- Handle and setting dial of a torque wrench. Positions are from its front edge.
- Screws along a 25 mm tube with an M25 × 1.5 external thread. The tube's rear end lies 69 mm back at the lowest setting, 96 mm at the highest, and may go 3 mm past either.
- One turn is 10 N·m; the dial must read single newton metres against a line on the tube.
- A guide peg in the tube, 61 mm back, must stay covered by the thread.
- The rear end holds an M26 × 1 sleeve that starts 100 mm back and pushes rearward with up to 1,050 N. It must be adjustable.
- The hand pulls sideways with up to 602 N, centred 73 mm back.
- Oily or gloved hands.
- Yearly need: 20,000.

A hand needs about 110 mm of length and 30 mm of diameter, and a 25 mm tube fits inside that. I turn the grip from S355 steel tube and chrome it.

The front 40 mm is a plain skirt, bored 25.5 mm, which steadies the grip on the tube. The M25 thread follows from 40 to 66 mm and so covers the peg. Behind it the bore opens to 26.4 mm for the advancing tube, and the last 10 mm is threaded M26 × 1 for the sleeve.

With 16 mm of rear thread, the tube's end would run 2 mm into it at the highest setting, and 5 mm at the end of its range. It could jam there: the M26 × 1 crests may stand at 24.92 mm, and an M25 × 1.5 tube may measure 24.97 mm. So the 26.4 mm bore runs on to 100 mm back, 1 mm past the tube's furthest reach. That leaves 10 mm of rear thread, which is all that the sleeve uses.

Two raised bands, 30.5 mm across, are for knurling, with a plain ring between them that marks the middle of the hand. Ten marks at the front edge divide the turn into newton metres. The marks are all alike and wouldn't tell which one stands at the line, so the figures 0 to 9 are engraved behind them on the plain band, about 3 mm high and 0.3 mm deep, before chroming. Seen from the rear, the grip turns clockwise to raise the torque, so the figures rise anticlockwise.

The model, in FreeCAD:

```python
"""Grip."""

import FreeCAD as App
import Part
from FreeCAD import Vector

TUBE_D = 25
GRIP_L = 110
GRIP_D = 29.5
NOSE_CHAMFER = 0.6
KNURL_D, KNURL_BANDS = 30.5, [(15.5, 70.5), (75, 98)]  # diamond knurl, drawn plain like the threads
DIVISIONS, MARK_D, MARK_L, MARK_R = 10, 1, 4.5, GRIP_D / 2 + 0.2
FIGURE_SIZE, FIGURE_DEPTH, FIGURE_X = 4.2, 0.3, 7.5  # this font size gives figures about 3 mm high
SKIRT_BORE, SKIRT_L, GRIP_THREAD_L, GRIP_ROOM, REAR_THREAD_L = 25.5, 40, 26, 26.4, 10  # the tube's end stays clear of the rear thread
FINE_D = 26

# DejaVu Sans figures 0 to 9, in units of 1/6400 of the font size
# each contour is a start point, then lines (x, y) and quadratic curves (control x, y, end x, y)
FONT_UNITS = 6400
ADVANCE, ASCENDER, DESCENDER = 4072, 5941, -1509
FIGURES = [
    [  # 0
        [(2034, 4750), (2819, 4750, 3233, 4129), (3647, 3509, 3647, 2328), (3647, 1150, 3233, 529),
         (2819, -91, 2034, -91), (1250, -91, 836, 529), (422, 1150, 422, 2328), (422, 3509, 836, 4129),
         (1250, 4750, 2034, 4750)],
        [(2034, 4250), (1547, 4250, 1301, 3770), (1056, 3291, 1056, 2328), (1056, 1369, 1301, 889),
         (1547, 409, 2034, 409), (2525, 409, 2770, 889), (3016, 1369, 3016, 2328), (3016, 3291, 2770, 3770),
         (2525, 4250, 2034, 4250)],
    ],
    [  # 1
        [(794, 531), (1825, 531), (1825, 4091), (703, 3866), (703, 4441), (1819, 4666), (2450, 4666),
         (2450, 531), (3481, 531), (3481, 0), (794, 0), (794, 531)],
    ],
    [  # 2
        [(1228, 531), (3431, 531), (3431, 0), (469, 0), (469, 531), (828, 903, 1448, 1529),
         (2069, 2156, 2228, 2338), (2531, 2678, 2651, 2914), (2772, 3150, 2772, 3378),
         (2772, 3750, 2511, 3984), (2250, 4219, 1831, 4219), (1534, 4219, 1204, 4116),
         (875, 4013, 500, 3803), (500, 4441), (881, 4594, 1212, 4672), (1544, 4750, 1819, 4750),
         (2544, 4750, 2975, 4387), (3406, 4025, 3406, 3419), (3406, 3131, 3298, 2873),
         (3191, 2616, 2906, 2266), (2828, 2175, 2409, 1742), (1991, 1309, 1228, 531)],
    ],
    [  # 3
        [(2597, 2516), (3050, 2419, 3304, 2112), (3559, 1806, 3559, 1356), (3559, 666, 3084, 287),
         (2609, -91, 1734, -91), (1441, -91, 1130, -33), (819, 25, 488, 141), (488, 750),
         (750, 597, 1062, 519), (1375, 441, 1716, 441), (2309, 441, 2620, 675), (2931, 909, 2931, 1356),
         (2931, 1769, 2642, 2001), (2353, 2234, 1838, 2234), (1294, 2234), (1294, 2753), (1863, 2753),
         (2328, 2753, 2575, 2939), (2822, 3125, 2822, 3475), (2822, 3834, 2567, 4026),
         (2313, 4219, 1838, 4219), (1578, 4219, 1281, 4162), (984, 4106, 628, 3988), (628, 4550),
         (988, 4650, 1302, 4700), (1616, 4750, 1894, 4750), (2613, 4750, 3031, 4423),
         (3450, 4097, 3450, 3541), (3450, 3153, 3228, 2886), (3006, 2619, 2597, 2516)],
    ],
    [  # 4
        [(2253, 4666), (3047, 4666), (3047, 1625), (3713, 1625), (3713, 1100), (3047, 1100), (3047, 0),
         (2419, 0), (2419, 1100), (313, 1100), (313, 1709), (2253, 4666)],
        [(2419, 4116), (825, 1625), (2419, 1625), (2419, 4116)],
    ],
    [  # 5
        [(691, 4666), (3169, 4666), (3169, 4134), (1269, 4134), (1269, 2991), (1406, 3038, 1543, 3061),
         (1681, 3084, 1819, 3084), (2600, 3084, 3056, 2656), (3513, 2228, 3513, 1497),
         (3513, 744, 3044, 326), (2575, -91, 1722, -91), (1428, -91, 1123, -41), (819, 9, 494, 109),
         (494, 744), (775, 591, 1075, 516), (1375, 441, 1709, 441), (2250, 441, 2565, 725),
         (2881, 1009, 2881, 1497), (2881, 1984, 2565, 2268), (2250, 2553, 1709, 2553),
         (1456, 2553, 1204, 2497), (953, 2441, 691, 2322), (691, 4666)],
    ],
    [  # 6
        [(3366, 4563), (3366, 3988), (3128, 4100, 2886, 4159), (2644, 4219, 2406, 4219),
         (1781, 4219, 1451, 3797), (1122, 3375, 1075, 2522), (1259, 2794, 1537, 2939),
         (1816, 3084, 2150, 3084), (2853, 3084, 3261, 2657), (3669, 2231, 3669, 1497),
         (3669, 778, 3244, 343), (2819, -91, 2113, -91), (1303, -91, 875, 529), (447, 1150, 447, 2328),
         (447, 3434, 972, 4092), (1497, 4750, 2381, 4750), (2619, 4750, 2861, 4703),
         (3103, 4656, 3366, 4563)],
        [(2113, 2584), (1688, 2584, 1439, 2293), (1191, 2003, 1191, 1497), (1191, 994, 1439, 701),
         (1688, 409, 2113, 409), (2538, 409, 2786, 701), (3034, 994, 3034, 1497), (3034, 2003, 2786, 2293),
         (2538, 2584, 2113, 2584)],
    ],
    [  # 7
        [(525, 4666), (3525, 4666), (3525, 4397), (1831, 0), (1172, 0), (2766, 4134), (525, 4134),
         (525, 4666)],
    ],
    [  # 8
        [(1403, 2484), (997, 2584, 770, 2862), (544, 3141, 544, 3541), (544, 4100, 942, 4425),
         (1341, 4750, 2034, 4750), (2731, 4750, 3128, 4425), (3525, 4100, 3525, 3541),
         (3525, 3141, 3298, 2862), (3072, 2584, 2669, 2484), (3125, 2378, 3379, 2068),
         (3634, 1759, 3634, 1313), (3634, 634, 3220, 271), (2806, -91, 2034, -91), (1263, -91, 848, 271),
         (434, 634, 434, 1313), (434, 1759, 690, 2068), (947, 2378, 1403, 2484)],
        [(2034, 2216), (1584, 2216, 1326, 1975), (1069, 1734, 1069, 1313), (1069, 891, 1326, 650),
         (1584, 409, 2034, 409), (2484, 409, 2743, 651), (3003, 894, 3003, 1313), (3003, 1734, 2745, 1975),
         (2488, 2216, 2034, 2216)],
        [(1172, 3481), (1172, 3119, 1398, 2916), (1625, 2713, 2034, 2713), (2441, 2713, 2670, 2916),
         (2900, 3119, 2900, 3481), (2900, 3844, 2670, 4047), (2441, 4250, 2034, 4250),
         (1625, 4250, 1398, 4047), (1172, 3844, 1172, 3481)],
    ],
    [  # 9
        [(703, 97), (703, 672), (941, 559, 1184, 500), (1428, 441, 1663, 441), (2288, 441, 2617, 861),
         (2947, 1281, 2994, 2138), (2813, 1869, 2534, 1725), (2256, 1581, 1919, 1581),
         (1219, 1581, 811, 2004), (403, 2428, 403, 3163), (403, 3881, 828, 4315), (1253, 4750, 1959, 4750),
         (2769, 4750, 3195, 4129), (3622, 3509, 3622, 2328), (3622, 1225, 3098, 567),
         (2575, -91, 1691, -91), (1453, -91, 1209, -44), (966, 3, 703, 97)],
        [(1959, 2075), (2384, 2075, 2632, 2365), (2881, 2656, 2881, 3163), (2881, 3666, 2632, 3958),
         (2384, 4250, 1959, 4250), (1534, 4250, 1286, 3958), (1038, 3666, 1038, 3163),
         (1038, 2656, 1286, 2365), (1534, 2075, 1959, 2075)],
    ],
]


def grip_outside():
    r, k, c = GRIP_D / 2, KNURL_D / 2, NOSE_CHAMFER
    bands = [p for a, b in KNURL_BANDS for p in ((a, r), (a + 2 * (k - r), k), (b - 2 * (k - r), k), (b, r))]
    return [(0, r - c), (c, r), *bands, (GRIP_L - 0.3, r), (GRIP_L, r - 0.3)]


def figure_face(contours):
    scale = FIGURE_SIZE / FONT_UNITS
    # centred on the advance width and between ascender and descender
    dx, dy = ADVANCE / 2, (ASCENDER + DESCENDER) / 2
    wires = []
    for contour in contours:
        edges, last = [], None
        for step in contour:
            points = [Vector((x - dx) * scale, (y - dy) * scale, 0) for x, y in zip(step[0::2], step[1::2])]
            if last is not None:
                if len(points) == 1:
                    edges.append(Part.LineSegment(last, points[0]).toShape())
                else:
                    curve = Part.BezierCurve()
                    curve.setPoles([last] + points)
                    edges.append(curve.toShape())
            last = points[-1]
        wires.append(Part.Wire(edges))
    return Part.Face(wires, "Part::FaceMakerBullseye")


thread_end, rear = SKIRT_L + GRIP_THREAD_L, GRIP_L - REAR_THREAD_L
bore = [
    (0, SKIRT_BORE / 2 + NOSE_CHAMFER),
    (NOSE_CHAMFER, SKIRT_BORE / 2),
    (SKIRT_L - (SKIRT_BORE - TUBE_D) / 2, SKIRT_BORE / 2),
    (SKIRT_L, TUBE_D / 2),
    (thread_end, TUBE_D / 2),
    (thread_end, GRIP_ROOM / 2),
    (rear, GRIP_ROOM / 2),
    (rear, FINE_D / 2),
    (GRIP_L, FINE_D / 2),
]
profile = [Vector(x, r, 0) for x, r in bore + grip_outside()[::-1]]
grip = Part.Face(Part.makePolygon(profile + profile[:1])).revolve(Vector(0, 0, 0), Vector(1, 0, 0), 360)

# one mark a newton metre
mark = Part.makeCylinder(MARK_D / 2, MARK_L, Vector(0, 0, MARK_R), Vector(1, 0, 0))
marks = [mark.rotated(Vector(0, 0, 0), Vector(1, 0, 0), 360 / DIVISIONS * n) for n in range(DIVISIONS)]

# figures 0 to 9, tops toward the marks, rising anticlockwise as seen from the rear
top = App.Placement(Vector(FIGURE_X, 0, GRIP_D / 2 - FIGURE_DEPTH), App.Rotation(Vector(0, 0, 1), 90))
for n in range(DIVISIONS):
    figure = figure_face(FIGURES[n]).extrude(Vector(0, 0, 1))
    figure.Placement = top
    grip = grip.cut(figure.rotated(Vector(0, 0, 0), Vector(1, 0, 0), 360 / DIVISIONS * n))

result = grip.cut(marks)
Part.show(result)
```
